We need the end piece of a robot wrist, to which grippers and other tools are screwed. Zero is the outer face of the joint's output flange, positive back into the wrist.

The output flange is 51.96 mm across and 8 mm thick, from 0 to +8. It has six radial M3 threads at +3.2 and a 2 mm clocking pin standing out 1 mm at +5.5, 30° from the nearest thread. The wrist's fixed ring, 58 mm across, starts at +8.5 and must not be touched. The outside should run on flush from it.

The tool side follows ISO 9409-1-40-4-M6, with its dowel 90° from the clocking pin. Some tools bring a lead that needs tying down at the side opposite the clocking pin.

Joint torque peaks at 28 N m, and tools with load weigh 3 kg. Tools are changed often. One per robot, 60 a year.

Everything here is round about one axis, so the part is turned from 6061-T6, then drilled in a jig and painted on its round outside only, as paint inside would fill the 0.04 mm of play on the output flange, and paint on the tool side would spoil the tools' seat and centring.

A rim 3 mm thick and 8 mm deep slips over the output flange and ends 0.5 mm before the fixed ring. Six countersunk M3 screws hold it radially, with the middle of each head 0.1 mm below the 58 mm skin and its sides up to 0.1 mm proud of it. At 28 N m each takes 28 / 0.026 / 6 = 180 N. A groove in the rim takes the clocking pin.

The tool side is 8 mm thick, which gives the M6 threads 1.3 diameters. It has the standard's four threads on 40 mm, the 25 mm centring bore and a reamed hole that grips a 6 mm dowel. A blind M4 thread in the side, opposite the pin, takes a clip for a tool's lead.

The model, in CadQuery:

```python
"""Tool flange."""

import cadquery as cq

PITCH = {4: 0.7}
CLEAR = {3: 3.4}
SINK = 2.24  # head of a countersunk screw, in diameters
BREAK = 0.4  # lead-in chamfer and broken edge
GRIP = 0.02  # press fits
TOOL_FLANGE_T, TOOL_PCD, TOOL_RECESS, TOOL_THREAD, TOOL_PIN = 8, 40, 25, 6, 6  # ISO 9409-1-40-4-M6
BARREL_WALL = 3
FLANGE_T, RADIAL_Z = 8, 3.2
KEYWAY = 3
KEYWAY_L = 4

BARREL = 58
SEAT = BARREL - 2 * BARREL_WALL
SCREWS = 6


def turned(outline, origin):
    """A cutter from an outline of (x, r), turned about the x axis through its origin."""
    return cq.Workplane("XZ", origin=origin).polyline(outline).close().revolve(360, (0, 0, 0), (1, 0, 0))


def keyway():
    """The groove for a module's cross pin, as a cutter."""
    return (
        cq.Workplane("XY", origin=(SEAT / 2, 0, FLANGE_T - KEYWAY_L))
        .circle(KEYWAY / 2)
        .extrude(KEYWAY_L + 1)
    )


def radial_screw():
    """Countersunk screw in a barrel; the middle of its head lies 0.1 under the skin."""
    r, mouth = CLEAR[3] / 2, round(SINK * 3 + 0.1, 1) / 2
    depth = BARREL_WALL + 1
    outline = [(0.5, 0), (0.5, mouth + 0.5), (r - mouth, r), (-depth, r), (-depth, 0)]
    return turned(outline, (BARREL / 2 - 0.1, 0, RADIAL_Z))


def clip_screw(d=4, depth=7):
    """A blind thread has three more pitches of pilot hole."""
    pilot = round(d - PITCH[d] + 0.01, 1)
    pilot_depth = depth + 3 * PITCH[d]
    outline = [
        (-0.5, 0),
        (-0.5, d / 2),
        (depth, d / 2),
        (depth, pilot / 2),
        (pilot_depth, pilot / 2),
        (pilot_depth + 0.3 * pilot, 0),
    ]
    return turned(outline, (-BARREL / 2, 0, -TOOL_FLANGE_T / 2))


flange = (
    cq.Workplane("XY", origin=(0, 0, -TOOL_FLANGE_T))
    .circle(BARREL / 2)
    .circle(TOOL_RECESS / 2)
    .extrude(TOOL_FLANGE_T + FLANGE_T)
    .cut(cq.Workplane("XY").circle(SEAT / 2).extrude(FLANGE_T + 1))
    .faces(">Z").edges().chamfer(BREAK)
    .faces("<Z").edges(cq.selectors.RadiusNthSelector(0)).chamfer(BREAK)
    .faces("<Z").edges(cq.selectors.RadiusNthSelector(-1)).chamfer(1)
)
flange = flange.cut(keyway())

tool_screws = (
    cq.Workplane("XY", origin=(0, 0, -TOOL_FLANGE_T))
    .polarArray(TOOL_PCD / 2, 45, 360, 4)
    .circle(TOOL_THREAD / 2)
    .extrude(TOOL_FLANGE_T)
)
tool_dowel = (
    cq.Workplane("XY", origin=(0, TOOL_PCD / 2, -TOOL_FLANGE_T))
    .circle((TOOL_PIN - GRIP) / 2)
    .extrude(TOOL_FLANGE_T)
)
flange = flange.cut(tool_screws).cut(tool_dowel)

for k in range(SCREWS):
    flange = flange.cut(radial_screw().rotate((0, 0, 0), (0, 0, 1), 360 * (k + 0.5) / SCREWS))

# in the side, opposite the clocking pin; a screw plugs this thread, which is there for other tools' leads
flange = flange.cut(clip_screw())

result = flange
```
